The drone's cargo hook works like a pair of tongs: when the line pulls, two of these connect the hook's top pin to the tails of the two jaws and draw them shut.

Datum is the top pin, 5.95 mm across. With the jaws closed, the pin in the jaw's tail, also 5.95 mm, lies 24 mm to the side and 34 mm below it. As the jaws open, the part swings by about 8° on the top pin, and the jaw's tail turns by about 37° against the part.

The hook carries 490 N. If the two connectors take all of it, each sees 245 N / cos 35° = 300 N of pull. Loose pivots would let the jaws close unevenly. Mud, rain and knocks against stones are normal. 600 a year.

A part that is only pulled between two pins can be a flat bar with round ends. I cut it by laser from S355, which stands knocks, and coat it with black zinc flake against rust.

The pins' places give the length between centres: √(24² + 34²) = 41.6 mm.

With 11 mm of width and 3 mm of thickness, the section beside a hole is (11 - 6) x 3 = 15 mm². At 300 N that is 20 MPa, and the pin presses on the hole with 300 / (5.95 x 3) = 17 MPa. Both are low, so wear in mud and rough handling, not strength, are what the size leaves room for.

A laser-cut hole is too rough and tapered for a pivot. Both holes are therefore drilled and reamed to 6 mm in a jig, which also keeps the two links of a hook the same length.

CAD program (build123d, mm):

```python
"""Link, laid flat along x, with the top pin's hole at the origin.
TOP_PIN and JAW_PIN are heights from the top of the hook's disc; ELBOW is the place of the tail's pin, from the pin on which the jaws turn."""

import math
from build123d import *

TOP_PIN = -31
JAW_PIN = -68
ELBOW = (24, 3)
LINK_T = 3
HOOK_PIN = 6
UP = (0, 0, 1)
CUT = Mode.SUBTRACT
HANGS = (Align.CENTER, Align.CENTER, Align.MAX)


def polar(r, angle):
    return r * math.cos(math.radians(angle)), r * math.sin(math.radians(angle))


def at(point, way=UP):
    """The place of a screw or a hole: its z points out of the work."""
    return Location(Plane(point, z_dir=way))


def level(points, z, way=UP):
    return [at((x, y, z), way) for x, y in points]


def wrapped(circles):
    """The outline of a band stretched round circles (x, y, r), given anticlockwise."""
    touches = []
    for (x0, y0, r0), (x1, y1, r1) in zip(circles, circles[1:] + circles[:1]):
        angle = math.degrees(math.atan2(y1 - y0, x1 - x0) - math.acos((r0 - r1) / math.hypot(x1 - x0, y1 - y0)))
        touches.append((angle, Vector(x0, y0) + polar(r0, angle), Vector(x1, y1) + polar(r1, angle)))
    with BuildSketch() as sketch:
        with BuildLine():
            for (a0, start, end), (a1, onward, _), (x, y, r) in zip(touches, touches[1:] + touches[:1], circles[1:] + circles[:1]):
                Line(start, end)
                ThreePointArc(end, Vector(x, y) + polar(r, a0 + (a1 - a0) % 360 / 2), onward)
        make_face()
    return sketch.sketch


def pad(sketch, low, high, plane=Plane.XY, mode=Mode.ADD, taper=0):
    extrude(plane.offset(low) * sketch, high - low, dir=plane.z_dir, mode=mode, taper=taper)


def slot(a, b, w):
    return wrapped([(*a, w / 2), (*b, w / 2)])


def drill(places, d, depth):
    with Locations(*places):
        Cylinder(d / 2, depth, align=HANGS, mode=CUT)


LINK_L = math.hypot(ELBOW[0], TOP_PIN - JAW_PIN - ELBOW[1])

with BuildPart() as link:
    pad(slot((0, 0), (LINK_L, 0), 11), 0, LINK_T)
    drill(level([(0, 0), (LINK_L, 0)], LINK_T), HOOK_PIN, LINK_T)

result = link.part
```
